Pulling the rear leg of a toy beetle back and forth is this link's task, driven by a crank pin.
- Crank pin: round, about 4.4 mm across where the link runs, turning at about 100 rpm. It is slid in after the link is in place.
- Rear leg: 2.3 mm thick, with a 4.5 mm eye and a keyhole for a head up to 7.8 by 3.0 mm, 29 mm from the crank pin. It lies on the body side of the link.
- Space between the neighbouring layers: 2.2 mm.
- In the link's own layer the 8 mm wide end of another link swings past. Its centre comes within 7.1 mm of the line from the crank pin to the leg joint.
- The leg joint is made by a child with a push and a turn, and must hold at every angle of the walk.
- Load: 31 N along the link when a foot is caught.
- No lubrication. 100,000 a year, two in each toy.

With 2.2 mm between its neighbours, the link can be 2 mm thick and keep 0.1 mm free on each face. Moulded in ABS, it includes its own joint pin, so no loose fastener is needed.

The pin is 4.3 mm across and ends in a lobed head, 7.4 by 2.6 mm. Its underside stands 2.5 mm off the link, which gives the 2.3 mm leg 0.2 mm of play. Lobes on a solid plate would need slides in the mould; two windows beside the pin let the tool reach their underside directly.

The other end has a 4.65 mm eye, loose enough to run dry on the crank pin. It is a plain hole, since the crank pin is round and slides in last. A keyhole like the leg's, laid along the link, would take away 3.0 of the 4.4 mm width on which the pin bears, and leave it pulling on the keyhole's edges instead of a round wall.

Between two 9.8 mm ends the bar narrows to 3.6 mm, which lets the other link's end pass. There the pull gives 31 / 7.2 = 4 MPa, and the leg's offset of 2.25 mm adds about 15 MPa in bending. ABS yields at 40 or more.

CAD program (build123d, mm):

```python
"""Long link."""

import math
from build123d import *

DRAFT, RIB_DRAFT, SHUT_DRAFT = 1, 0.6, 3
LONG_LINK = 29
LEG_T = 2.3
LINK_T = 2
LAYER_GAP = 0.1
EDGE_R = 0.5
PIN_D, LOBE_L, LOBE_W, LOBE_T = 4.3, 7.4, 2.6, 1.3
CRANK_EYE_D = 4.65
LINK_R, LINK_WAIST = 4.9, 1.8
TIE_END_W, TIE_END_R = 8, 3.5  # only for a link with an oval pin end; this one's is round
CUT = Mode.SUBTRACT


def lean(height, angle=DRAFT):
    return height * math.tan(math.radians(angle))


def polar(start, length, angle):
    return (start[0] + length * math.cos(math.radians(angle)), start[1] + length * math.sin(math.radians(angle)))


def oblong(x0, x1, y0, y1, r=0):
    with BuildSketch() as s:
        with Locations(((x0 + x1) / 2, (y0 + y1) / 2)):
            RectangleRounded(abs(x1 - x0), abs(y1 - y0), r) if r else Rectangle(abs(x1 - x0), abs(y1 - y0))
    return s.sketch


def discs(d, *places):
    with BuildSketch() as s:
        with Locations(*(places or [(0, 0)])):
            Circle(d / 2)
    return s.sketch


def slot(length, width, at=(0, 0), angle=0):
    with BuildSketch() as s:
        with Locations(at):
            SlotOverall(length, width, rotation=angle)
    return s.sketch


def draw(sketch, z0, z1, draft=DRAFT, mode=Mode.ADD, on=Plane.XY):
    """Extrudes the sketch from z0 to z1, up or down; its sides lean in by the draft on the way."""
    with BuildPart(mode=Mode.PRIVATE) as feature:
        extrude(sketch, abs(z1 - z0), dir=(0, 0, 1), taper=draft)
        if z1 < z0:
            mirror(about=Plane.XY, mode=Mode.REPLACE)
    add(feature.part.moved(Location(on) * Pos(0, 0, z0)), mode=mode)


def peg(sketch, z0, z1, lead=0.35):
    """A parallel peg whose end has a lead-in."""
    neck = z1 - math.copysign(lead, z1 - z0)
    draw(sketch, z0, neck, 0)
    draw(sketch, neck, z1, 40)


def lobes(at, angle=0):
    with BuildSketch() as s:
        with Locations(at):
            Circle(PIN_D / 2)
            SlotOverall(LOBE_L, LOBE_W, rotation=angle)
    return s.sketch


def plate(sketch, thickness, edge_r):
    """A flat member about z = 0 with rounded edges."""
    with BuildPart() as p:
        extrude(sketch, thickness / 2, dir=(0, 0, 1), both=True)
        fillet(p.edges().group_by(Axis.Z)[0] + p.edges().group_by(Axis.Z)[-1], edge_r)
    return p.part


HEAD_Z = LINK_T / 2 + LEG_T + 2 * LAYER_GAP  # underside of the lobes


def lobe_windows(length, head):
    """The openings through which the mould forms the underside of the lobes."""
    spread = 2 * lean(head - LINK_T / 2, SHUT_DRAFT) + 0.02
    finger = slot(LOBE_L + spread, LOBE_W + spread, (length, 0))
    with BuildPart() as p:
        draw(finger, LINK_T / 2, head, SHUT_DRAFT)
        draw(finger, LINK_T / 2, -LINK_T / 2, -RIB_DRAFT)
        draw(discs(PIN_D, (length, 0)), -LINK_T / 2, head, 0, CUT)
    return p.part


length = LONG_LINK
eye = CRANK_EYE_D
head = HEAD_Z
oval = False

flank, neck = 60, 10.5
with BuildSketch() as s:
    with BuildLine():
        for way in (-1, 1):
            points = [polar((0, 0), LINK_R, way * flank), (neck, way * (LINK_WAIST + 0.25)), (length / 2, way * LINK_WAIST)]
            points += [(length - x, y) for x, y in points[1::-1]]
            Spline(*points, tangents=[polar((0, 0), 1, way * (flank - 90)), polar((0, 0), 1, way * (90 - flank))])
        ThreePointArc(polar((0, 0), LINK_R, flank), (-LINK_R, 0), polar((0, 0), LINK_R, -flank))
        ThreePointArc(polar((length, 0), LINK_R, 180 - flank), (length + LINK_R, 0), polar((length, 0), LINK_R, 180 + flank))
    make_face()
    if oval:
        for way in (-1, 1):
            add(oblong(length / 2, length + LINK_R, way * TIE_END_W / 2, way * 2 * LINK_R), mode=CUT)
        fillet(s.vertices().filter_by(lambda v: v.X > length / 2), TIE_END_R)
with BuildPart() as p:
    add(plate(s.sketch, LINK_T, EDGE_R - 0.1))
    draw(discs(eye), -LINK_T, LINK_T, 0, CUT)  # plain, as the crank pin has no lobes
    add(lobe_windows(length, head), mode=CUT)
    draw(discs(PIN_D, (length, 0)), LINK_T / 2, head, 0)
    peg(lobes((length, 0)), head, head + LOBE_T, 0.4)
    for face, depth in ((-LINK_T / 2, 0.8), (head + LOBE_T, -0.5)):  # a dimple in each end of the pin
        draw(discs(1.2, (length, 0)), face, face + depth, 10, CUT)

result = p.part
```
